Housing of the main camera on a robot's pan and tilt head. Datum: where the tilt axis (y) crosses the line of sight (x forward); mm.

- Camera block: 53.8 square with corners of 10.5 radius, 93 long, 4 W. It goes in from the front, its face at x = 42.
- A front frame 12 deep, with a lamp ring round the lens, closes it by M3 screws.
- Tilt actuator: bears at y = −33, three M3 screws on a 15 circle, lead through a 7 hole on the axis, straight into the camera's side.
- Tilts 90 degrees up and down, beside a post at y = −34 and above a foot 67 below the axis.
- IP65; sun and rain; the camera's heat must leave through the housing.
- 100 a year.

Tilting sets the size. The case runs from x = −54 to 42; with the 12 mm front frame, both ends lie 54 mm from the axis. It is then nearly balanced for the small actuator, and it swings within 64 mm, clear of the foot.

It is milled from a 6061-T6 block, the hollow from the front. One piece has no seam along its back and edges and leads the heat out; at 100 a year a casting tool wouldn't pay. Two joints can still leak: the front frame's, and the actuator's, where three screw holes and the lead's hole go through the wall. Neither has a seal groove, so for IP65 both must be set on a film of sealant, the frame's also round the lens.

The outside is 66 mm square round a 54 mm hollow, so the walls are 6 mm. The actuator's side needs that for its three M3 threads. The opposite wall carries nothing and is thinned over the middle 36 mm of its height, down to 3 mm over 21 mm. The hollow's 10.5 mm corners follow the camera and leave metal for the front frame's four M3 threads, 7 mm deep. Five grooves along the top, 4.5 mm wide and 2 mm deep, add cooling surface.

The hollow is 93.5 mm deep, 0.5 mm more than the camera's length: at just 93 mm, a camera 0.1 mm too long would hold the front frame off its joint. This leaves 2.5 mm of back wall, and a soft pad behind the camera takes up the play. On the actuator's side there is only 0.1 mm beside the camera, so its lead can't go in with it: it is plugged in afterwards from outside, with a plug that passes the 7 mm hole.

CAD program (CadQuery, mm):

```python
"""Pan camera case."""

import cadquery as cq

ACTUATOR_PCDS = (15, 31)
CAMERAS = {"Elbow": (58, 42), "Pan": (66, 54)}  # width, and length behind the mount
CAMERA_FRONT = 42
CAMERA_WALL = 6
CAMERA_BACK = 3
CAMERA_PLAY = 0.5  # behind the camera, taken up by a soft pad
CAMERA_GROOVES = (-18, -9, 0, 9, 18)
CAMERA_GROOVE = (4.5, 2)
PITCH = {2.5: 0.45, 3: 0.5, 4: 0.7, 5: 0.8, 6: 1, 8: 1.25, 12: 1.75}


def tapped(spots, m, depth):
    """A blind thread, and the drill's run-out below it."""
    thread = spots.circle(m / 2).extrude(-depth)
    drill = spots.circle((m - PITCH[m]) / 2).extrude(-depth - 2 * PITCH[m])
    return thread.union(drill)


def camera_case(width, back):
    room, floor = width - 2 * CAMERA_WALL, CAMERA_BACK - CAMERA_PLAY - back
    front = cq.Workplane("YZ", origin=(CAMERA_FRONT, 0, 0))
    side = cq.Workplane("XZ", origin=(0, -width / 2, 0))

    body = front.rect(width, width).extrude(-back - CAMERA_FRONT).edges("|X").chamfer(5)
    hollow = front.rect(room, room).extrude(floor - CAMERA_FRONT).edges("|X").fillet(10.5)
    reach = width / 2 - CAMERA_BACK
    pocket = (
        front.center(reach / 2, 0)
        .rect(reach, width - 24)
        .extrude(floor - CAMERA_FRONT)
        .edges("|X")
        .fillet(10.5)
    )
    bezel_screws = front.rect(width - 11, width - 11, forConstruction=True).vertices()
    actuator_screws = side.polarArray(ACTUATOR_PCDS[0] / 2, 30, 360, 3).circle(1.5).extrude(-CAMERA_WALL)
    return (
        body.cut(hollow)
        .cut(pocket)
        .cut(tapped(bezel_screws, 3, 7))
        .cut(actuator_screws)
        .cut(side.circle(3.5).extrude(-CAMERA_WALL))
    )


(width, back), (wide, deep) = CAMERAS["Pan"], CAMERA_GROOVE
groove_start, groove_end = -back - wide, CAMERA_FRONT - 8
grooves = (
    cq.Workplane("XY", origin=(0, 0, width / 2))
    .pushPoints([((groove_start + groove_end) / 2, y) for y in CAMERA_GROOVES])
    .rect(groove_end - groove_start, wide)
    .extrude(-deep)
    .edges("|Z")
    .fillet(2.2)
)

result = camera_case(width, back).cut(grooves)
```
